- Joins a landing leg to a skid on a 38 kg spraying drone; four per aircraft, 16,000 a year.
- Datum: the point where the two centre lines cross at right angles.
- Skid: 18 mm aluminium tube that runs straight through, with a 3.2 mm cross hole at the datum, square to both tubes.
- Leg: 20 mm carbon tube with 1 mm wall, whose end stands 12 mm from the datum. It may not be drilled, and must come out for repair.
- A foam foot begins on the skid 23 mm to one side of the datum.
- The ground lies 22.5 mm below the skid's centre line.
- Load: 363 N upward in a hard landing, with the leg leaning 21°.
- Mud, water and crop chemicals.

The skid already has a cross hole, so a single M3 bolt through it fixes position and angle together. The leg can't be drilled, so it is clamped.

The skid's barrel reaches 19 mm either side, which leaves 4 mm to the foot. Its radius of 12 mm gives a wall of 2.9 mm and keeps it 10.5 mm off the ground.

The leg enters 32 mm and stands on a shoulder, so landing loads push on plastic and don't rely on the clamp's friction. A slit 22 mm deep runs across the mouth, and an M3 screw on each side draws it shut evenly.

PA6-GF30 is moulded with the parting through both tubes' axes and three side cores. Cores leave tapered holes, so both bores are then drilled: 18.2 mm for the skid, which has to slide through, and 20.1 mm for the leg.

The model, in build123d:

```python
"""Tee. Its origin lies on the skid's centre line; the skid runs along X."""

from build123d import *

DRAFT = 1
LEAD_IN = 0.6
M3_CLOSE = 3.2
LEG_D = 20
LEG_FOOT = 12
LEG_SEAT = 20.1
SKID_D = 18
SKID_SEAT = 18.2
CLAMP_R, EAR_X, EAR_R, EAR_HALF, SLIT = 13, 16.5, 4.6, 5.4, 1.8
TEE_TOP, TEE_HALF, TEE_R, TEE_EAR, TEE_SLIT = 44, 19, 12, 38, 22


def span(x0, x1, y0, y1):
    return [(x0, y0), (x1, y0), (x1, y1), (x0, y1)]


def outline(points, radius=0):
    """A polygon sketch, with rounded corners if a radius is given."""
    area = sum(a[0] * b[1] - b[0] * a[1] for a, b in zip(points, points[1:] + points[:1]))
    face = Face(Wire.make_polygon(points if area > 0 else points[::-1]))
    return face.fillet_2d(radius, face.vertices()) if radius else face


def disc(d, x=0, y=0):
    return Face(Wire.make_circle(d / 2, Plane((x, y, 0))))


def drafted(sketch, plane, amount, taper=DRAFT, both=False):
    """A sketch (or a polygon) on a plane, extruded either way with draft."""
    face = outline(sketch) if isinstance(sketch, list) else sketch.face()
    solid = Solid.extrude_taper(face, (0, 0, abs(amount)), taper) if taper else Solid.extrude(face, (0, 0, abs(amount)))
    under = solid.mirror(Plane.XY)
    return plane * (solid.fuse(under) if both else solid if amount > 0 else under)


def level(z):
    return Plane.XY.offset(z)


def station(x):
    return Plane.YZ.offset(x)


def cored(d, x, y, z, depth):
    """A moulded hole from the height z, which narrows by half a degree."""
    return drafted(disc(d, x, y), level(z), depth, 0.5)


def lead_in(d, plane, inward):
    """The chamfer at the mouth of a bore that runs with (1) or against (-1) the plane's normal."""
    return drafted(disc(d + 2 * LEAD_IN), plane, inward * (LEAD_IN + 0.4), 45)


def ear(z, side=1):
    """A clamp's lug, with room for an M3 screw."""
    with BuildSketch() as lug:
        with Locations((side * (EAR_X - 4), z)):
            SlotCenterToCenter(8, 2 * EAR_R)
    return drafted(lug.sketch, Plane.XZ, EAR_HALF, DRAFT, both=True)


def slit(z, depth, x0=0, x1=30):
    return drafted(span(x0, x1, -SLIT / 2, SLIT / 2), level(z), depth, 0.5)


def ear_holes(places):
    return [drafted(disc(M3_CLOSE, x, z), Plane.XZ, EAR_HALF + 1, 0, both=True) for x, z in places]


def leg_bore(z0, z1, bored):
    """The leg's seat: cut to size, or as it leaves the core pin that is drawn out at z0."""
    bore = drafted(disc(LEG_SEAT), level(z0), z1 - z0, 0) if bored else cored(LEG_D - 0.4, 0, 0, z0, z1 - z0)
    return bore + lead_in(LEG_SEAT, level(z0), 1 if z1 > z0 else -1)


def skid_cores():
    return [drafted(disc(SKID_D - 0.3), station(s * TEE_HALF), -s * TEE_HALF, 0.5) + lead_in(SKID_D, station(s * TEE_HALF), -s)
            for s in (1, -1)]


bored = True

with BuildPart() as tee:
    with BuildSketch(Plane.XZ):
        Polygon((0, 0), (TEE_R - 0.6, 0), (TEE_R - 0.4, LEG_FOOT - 1), (CLAMP_R, LEG_FOOT + 2), (CLAMP_R, TEE_TOP), (0, TEE_TOP),
                align=None)
    revolve(axis=Axis.Z)
    with BuildSketch(Plane.YZ):
        Circle(TEE_R)
    extrude(amount=TEE_HALF, both=True)
    add([ear(TEE_EAR, side) for side in (1, -1)])
    add(drafted(disc(7), Plane.XZ, TEE_R + 0.5, 3, both=True))
    add(leg_bore(TEE_TOP, LEG_FOOT, bored), mode=Mode.SUBTRACT)
    add(drafted(disc(SKID_D - 1), level(LEG_FOOT), -LEG_FOOT, DRAFT), mode=Mode.SUBTRACT)
    if bored:
        add(drafted(disc(LEG_SEAT), level(LEG_FOOT), -2, 59), mode=Mode.SUBTRACT)  # the leg stands on the drill's cone
        add(drafted(disc(SKID_SEAT), station(-TEE_HALF), 2 * TEE_HALF, 0), mode=Mode.SUBTRACT)
    add(skid_cores(), mode=Mode.SUBTRACT)
    add(slit(TEE_TOP, -TEE_SLIT, -30), mode=Mode.SUBTRACT)
    add(ear_holes([(side * EAR_X, TEE_EAR) for side in (1, -1)]), mode=Mode.SUBTRACT)
    with Locations(Rot(90, 0, 0)):
        Hole(M3_CLOSE / 2)

result = tee.part
```
